Design the platform that sits on the two hip servos of a small indoor walking robot and carries its battery box; 300 are needed a year. From the midpoint between the hip axes, the axes stand 13 mm to each side. Each servo's horn has two arms, fore and aft, 2.5 mm thick with 1 mm holes at 7.5, 11 and 14.5 mm from the axis, and a hub nose 6.2 mm across that rises 1.2 mm above them; a screw with a 3.2 mm head must still be driven into the hub from above. The box, 38 mm wide, lies flat on top from 30 mm ahead to 33 mm behind. Two rubber bands, 3.2 mm wide, pass under the platform and up beside the box, centred 23 mm ahead and 22 mm behind; the front one leans back 10 degrees. Each hip can twist with 130 N mm.

The deck is a 44 x 68 mm plate of 2.5 mm plywood, drilled, countersunk and routed in one set-up. It reaches past the box at both ends and by 3 mm on each side.

Four notches, 3 mm deep, seat the bands. Their floors are 38 mm apart, like the box's sides, so the bands rise close beside it. They are 4 mm wide: the leaning band takes up 3.7 mm through the plate's thickness. Corner radii of 1.2 mm suit a small router cutter.

A 6.5 mm hole over each hip takes the horn's nose, centres the deck and lets the hub's screw through. Two 1.6 mm holes, 11 mm fore and aft of each axis, meet the middle holes of the horn's arms. At stall each screw there carries 130 / 22 = 6 N. Their 90 degree countersinks open to 3.4 mm, so a 2.8 mm head lies 0.3 mm below the surface and the box sits flat.

The part in CadQuery (millimetres):

```python
"""Deck. The origin lies in the underside, at the plate's centre: 0.5 mm ahead of the midpoint between the hip axes. The front is at -y."""

import cadquery as cq

SIDES = (1, -1)
PLY = 2.5
DECK_W, DECK_L, DECK_Y = 44, 68, 4
NOTCH_W, NOTCH_R, NOTCH_PITCH = 4, 1.2, 45
DECK_HOLE_D, DECK_HUB_HOLE_D = 1.6, 6.5
HORN_HOLES = [7.5 + 3.5 * n for n in range(3)]
HIP_HORN_R = HORN_HOLES[1]
DECK_SCREW, SUNK = (1.4, 5, 2.8), 0.3
BOX_W = 38
LEG_X = 13
HIP_Y = 4.5
HIP_HOLES = [(side * LEG_X, HIP_Y - DECK_Y) for side in SIDES]
DECK_HOLES = [(x, y + end * HIP_HORN_R) for x, y in HIP_HOLES for end in SIDES]

notch = cq.Sketch().rect(DECK_W - BOX_W, NOTCH_W).vertices().fillet(NOTCH_R)
notches = (
    cq.Workplane("XY")
    .rarray(DECK_W, NOTCH_PITCH, 2, 2)
    .placeSketch(notch)
    .extrude(PLY)
)

deck = (
    cq.Workplane("XY")
    .rect(DECK_W, DECK_L)
    .extrude(PLY)
    .cut(notches)
    .faces(">Z")
    .workplane(origin=(0, 0, PLY))
    .pushPoints(HIP_HOLES)  # each takes a horn's nose, and lets its centre screw through
    .hole(DECK_HUB_HOLE_D)
    .pushPoints(DECK_HOLES)
    .cskHole(DECK_HOLE_D, DECK_SCREW[2] + 2 * SUNK, 90)
)

result = deck
```
